- Lower half of a quick-dump air valve between a tank's neck and a nozzle. Datum: the pipe axis midway between the ports, z toward the cover.
- Ports: R1 taper studs on one axis, port faces 120 mm apart. Studs enter 15 mm, at worst 18.5 mm.
- Cover: joint at z = 26, four M6 screws at 46 mm radius, at 45° and every 90°. They reach 9 to 13 mm in.
- Rubber diaphragm: pad 40 mm across, its free face at z = 18.5. The rim has 40.2 mm radius and is 2.3 mm thick, with an edge bead 2 mm wide and 4.7 mm high overall.
- The diaphragm's tab, 5.7 mm in radius, has its bleed hole at 44.5 mm radius, 157° from the outlet. It needs inlet air.
- Flow area at least 500 mm²; 10 bar, wet air. 4,000 a year.

Chambers like these would be slow to mill from solid, so the body is die-cast in aluminium A380, with a slide for each port. Flange, seat, groove and threads are machined.

Inlet air fills a ring chamber round a raised seat. The seat's bore is 29 mm and leads down into a 26 mm outlet passage, 531 mm². The seat stands at z = 19, so it squeezes the pad by 0.5 mm.

The rim lies in a 2 mm recess. Its bead hooks into a groove 4 mm deep and is squeezed from 4.7 mm, by 15 %, which seals the joint and anchors the rubber. A flute and a groove lead inlet air to the bleed.

Ports are tapped 26 mm deep, so the deepest stud never meets the tap's run-out. The outlet duct flares to keep metal round its thread. The chamber's wall is 3.5 mm: about 11 MPa at 10 bar. Thick corners beside the ports are cored out.

The part in CadQuery (millimetres):

```python
"""Valve body."""

from math import acos, atan2, cos, degrees, hypot, radians, sin, sqrt, tan
import cadquery as cq

R1 = 33.25
R1_CORE = 30.5
PIPE_BORE = 26
VALVE_L, PORT_W, PORT_H, PORT_EDGE, PORT_ROUND, PORT_LEAN = 120, 50, 42, 3, 20.5, 10
PORT_TAP, PORT_BORE, DUCT_FLARE = 26, 29.5, 14  # the stud's 19.1 of full thread and the tap's lead of 3 pitches, then 1.5 pitches of bore
PORT_FLOOR = VALVE_L / 2 - PORT_BORE
CORE_SKIN, CORE_R, CORE_L = 2, 2, 21  # the ports' thick corners are cored out, a full wall clear of the thread
PARTING, FLANGE_Z, WALL, DRAFT, ROOT_R, EAR_Z = 18, 26, 3.5, 2, 1.5, 12.5
FLANGE_R, BOLT_R, EAR_R, EAR_BLEND = 43, 46, 8.5, 6
BOLT_ANGLES = (45, 135, 225, 315)
BLEED_R, BLEED_ANGLE = 44.5, 157
GROOVE_W = 4
GROOVE_SKEW = 12
CHANNEL_H = 4.5
FLUTE_R = 3
CHAMBER_R, BOWL_ROUND, SEAT_BORE, SEAT_D, SEAT_Z = 36, 12, 29, 36, 19
RECESS_R = 41
RECESS_H = 2
TAB_R = 6.5
TAB_BLEND = 4
GLAND_W = 3
GLAND_H = 4


def polar(radius, angle):
    return cq.Vector(radius * cos(radians(angle)), radius * sin(radians(angle)))


BOLTS = [polar(BOLT_R, angle) for angle in BOLT_ANGLES]
BLEED = polar(BLEED_R, BLEED_ANGLE)
FLUTE = BLEED + polar(BLEED_R - (CHAMBER_R - 1.5), BLEED_ANGLE + 180 - GROOVE_SKEW)


def slot(start, end, width):
    """A slot between two centres."""
    run = end - start
    return cq.Sketch().push([(start + end) * 0.5]).slot(run.Length, width, degrees(atan2(run.y, run.x))).reset()


def trapezoid(width, height, lean, inset=0, angle=0):
    """A trapezoid with all four sides moved in by inset."""
    width -= 2 * inset * (tan(radians(lean)) + 1 / cos(radians(lean)))
    return cq.Sketch().trapezoid(width, height - 2 * inset, 90 - lean, angle=angle)


def blend(radius, angle, side):
    """Where the round beside an ear meets the ear and the flange's disc; side is -1 before the ear and 1 after it."""
    reach, gap = FLANGE_R + EAR_BLEND, EAR_R + EAR_BLEND
    angle_out = angle + side * degrees(acos((reach**2 + radius**2 - gap**2) / (2 * reach * radius)))
    ear = polar(radius, angle)
    return ear + (polar(reach, angle_out) - ear) * (EAR_R / gap), polar(FLANGE_R, angle_out)


def flange_outline():
    """Four bolt ears; one is drawn out into the lobe that houses the bleed."""
    start = blend(BOLT_R, BOLT_ANGLES[-1], 1)[1]
    outline = cq.Workplane("XY", origin=(0, 0, PARTING)).moveTo(start.x, start.y)
    for bolt, angle in zip(BOLTS, BOLT_ANGLES):
        on_ear, on_disc = blend(BOLT_R, angle, -1)
        outline = outline.threePointArc(polar(FLANGE_R, angle - 45), on_disc).tangentArcPoint(on_ear, relative=False)
        on_ear, on_disc = blend(BOLT_R, angle, 1)
        if angle == BOLT_ANGLES[1]:
            run = (BLEED - bolt).normalized()
            side = cq.Vector(run.y, -run.x) * EAR_R
            outline = outline.tangentArcPoint(bolt + side, relative=False).lineTo((BLEED + side).x, (BLEED + side).y)
            on_ear, on_disc = blend(BLEED_R, BLEED_ANGLE, 1)
        outline = outline.tangentArcPoint(on_ear, relative=False).tangentArcPoint(on_disc, relative=False)
    return outline.close()


def membrane_outline(play):
    """A disc with the tab that carries the bleed hole."""
    disc, tab, root = RECESS_R - play, TAB_R - play, TAB_BLEND + play
    y = tab + root
    x = sqrt((disc + root) ** 2 - y**2)
    disc_x, disc_y = x * disc / (disc + root), y * disc / (disc + root)
    return (
        cq.Workplane(cq.Plane((0, 0, FLANGE_Z), polar(1, BLEED_ANGLE), (0, 0, 1)))
        .moveTo(disc_x, disc_y)
        .threePointArc((-disc, 0), (disc_x, -disc_y))
        .tangentArcPoint((x, -tab), relative=False)
        .lineTo(BLEED_R, -tab)
        .tangentArcPoint((BLEED_R, tab), relative=False)
        .lineTo(x, tab)
        .tangentArcPoint((disc_x, disc_y), relative=False)
        .close()
    )


def duct_section(spread):
    """The outlet duct's outside, grown by spread."""
    duct = PIPE_BORE / 2 + WALL
    width = 2 * (duct + (PORT_H - duct) * tan(radians(DRAFT)))
    return trapezoid(width, PORT_H, DRAFT, -spread).vertices(">Y").fillet(duct - 1 + spread).reset()


def valve_room():
    """The ring chamber and the seat's bore."""
    floor, slope = WALL - PORT_H / 2, tan(radians(DRAFT))
    duct = PIPE_BORE / 2 + WALL
    room = (
        cq.Workplane("XZ")
        .polyline([
            (0, SEAT_Z),
            (SEAT_D / 2, SEAT_Z),
            (SEAT_D / 2 + (SEAT_Z - floor) * slope, floor),
            (CHAMBER_R - (FLANGE_Z - floor) * slope, floor),
            (CHAMBER_R, FLANGE_Z),
            (0, FLANGE_Z),
        ])
        .close()
        .revolve(360, (0, 0, 0), (0, 1, 0))
    )
    room = room.edges("<Z").edges(cq.selectors.RadiusNthSelector(-1)).fillet(BOWL_ROUND - WALL)
    room = room.edges("<Z").edges(cq.selectors.RadiusNthSelector(0)).fillet(ROOT_R)

    # the outlet duct crosses the ring chamber, and flares to keep a full wall round the port's bore
    plane = cq.Workplane("YZ", origin=(SEAT_D / 2, 0, duct - PORT_H / 2))
    reach = FLANGE_R - SEAT_D / 2
    mouth = duct_section(reach * tan(radians(DUCT_FLARE))).moved(cq.Location(cq.Vector(0, 0, reach)))
    room = room.cut(plane.placeSketch(duct_section(0)).extrude(-SEAT_D / 2))
    room = room.cut(plane.placeSketch(duct_section(0), mouth).loft(ruled=True))

    bore = (
        cq.Workplane("XZ")
        .polyline([
            (0, floor),
            (SEAT_BORE / 2 - (SEAT_Z - floor) * slope * 0.75, floor),
            (SEAT_BORE / 2, SEAT_Z),
            (0, SEAT_Z),
        ])
        .close()
        .revolve(360, (0, 0, 0), (0, 1, 0))
        .faces("<Z")
        .edges()
        .fillet(ROOT_R)
    )
    # a flute feeds the bleed from the inlet
    flute = cq.Solid.makeCone(FLUTE_R - FLANGE_Z * slope, FLUTE_R, FLANGE_Z, FLUTE)
    return room.union(bore).union(cq.Workplane(obj=flute))


def port_section(skin=0):
    """The port's outline, moved in by skin."""
    return (
        trapezoid(PORT_W, PORT_H, PORT_LEAN, skin, angle=180)
        .vertices("<Y")
        .fillet(PORT_ROUND - skin)
        .reset()
        .vertices(">Y")
        .fillet(PORT_EDGE - skin)
        .reset()
    )


def valve_outside():
    """The casting's outside."""
    slope = tan(radians(DRAFT))
    bowl = cq.Solid.makeCone(
        CHAMBER_R + WALL - (FLANGE_Z + PORT_H / 2) * slope,
        CHAMBER_R + WALL - (FLANGE_Z - PARTING) * slope,
        PARTING + PORT_H / 2,
        cq.Vector(0, 0, -PORT_H / 2),
    )
    bowl = cq.Workplane(obj=bowl).faces("<Z").edges().fillet(BOWL_ROUND)
    body = flange_outline().extrude(FLANGE_Z - PARTING, taper=DRAFT).union(bowl)
    body = (
        body.edges()
        .filter(lambda e: abs(e.Center().z - PARTING) < 0.1)
        .sort(lambda e: e.Length())[-1]
        .fillet(ROOT_R)
    )

    # the ears are deeper round their threads
    parting = cq.Workplane("XY", origin=(0, 0, PARTING))
    for bolt in BOLTS:
        body = body.union(parting.placeSketch(slot(bolt * 0.7, bolt, 13)).extrude(EAR_Z - PARTING, taper=DRAFT))

    body = body.union(cq.Workplane("YZ").placeSketch(port_section()).extrude(VALVE_L / 2, both=True))

    # cored out under the outlet duct, to a full wall short of the port's bore
    pockets = (
        cq.Workplane("XY", origin=((SEAT_BORE / 2 + PORT_FLOOR - WALL) / 2, 0, -PORT_H / 2))
        .rarray(1, PIPE_BORE - 2, 1, 2)
        .slot2D(PORT_FLOOR - WALL - SEAT_BORE / 2, 6)
        .extrude(7, taper=2 * DRAFT)
    )
    return body.cut(pockets)


def corner_cores(side):
    """A pocket in each thick corner of a port."""
    reach = R1 / 2 + WALL
    corners = (
        port_section(CORE_SKIN)
        .circle(reach, mode="s")
        .reset()
        .vertices()
        .filter(lambda v: hypot(v.X, v.Y) < reach + 0.01)
        .fillet(CORE_R)
        .reset()
    )
    return (
        cq.Workplane("YZ", origin=(side * (VALVE_L / 2 + 1), 0, 0))
        .placeSketch(corners)
        .extrude(-side * (CORE_L + 1), taper=1.5)
    )


def outlet_passage():
    """From the outlet's bore to the seat's bore; the inlet's bore opens straight into the ring chamber."""
    slope = tan(radians(1.5))
    mouth = PIPE_BORE / 2 + (PORT_FLOOR - SEAT_BORE / 2) * slope
    return (
        cq.Workplane("XY")
        .polyline([(0, 0), (PORT_FLOOR, 0), (PORT_FLOOR, mouth), (0, mouth - PORT_FLOOR * slope)])
        .close()
        .revolve(360, (0, 0, 0), (1, 0, 0))
    )


body = valve_outside().cut(valve_room())

# from the bleed hole to the chamber
flange = cq.Workplane("XY", origin=(0, 0, FLANGE_Z))
body = body.cut(flange.placeSketch(slot(FLUTE, BLEED, GROOVE_W)).extrude(-CHANNEL_H, taper=4))

# the diaphragm's recess, and a band along its outline
body = body.cut(membrane_outline(0).extrude(-RECESS_H))
rim_band = membrane_outline(0).extrude(-GLAND_H).cut(membrane_outline(GLAND_W).extrude(-GLAND_H))
body = body.cut(rim_band)

body = body.cut(outlet_passage())
for side in (-1, 1):  # inlet and outlet
    port = cq.Workplane("YZ", origin=(side * VALVE_L / 2, 0, 0))
    body = body.cut(corner_cores(side))
    body = body.cut(port.circle(R1 / 2).extrude(-side * PORT_TAP))
    body = body.cut(port.circle(R1_CORE / 2).extrude(-side * PORT_BORE))

# tapped M6
threads = cq.Workplane("XY", origin=(0, 0, EAR_Z)).pushPoints([(b.x, b.y) for b in BOLTS]).circle(3).extrude(FLANGE_Z - EAR_Z)
body = body.cut(threads)

result = body
```
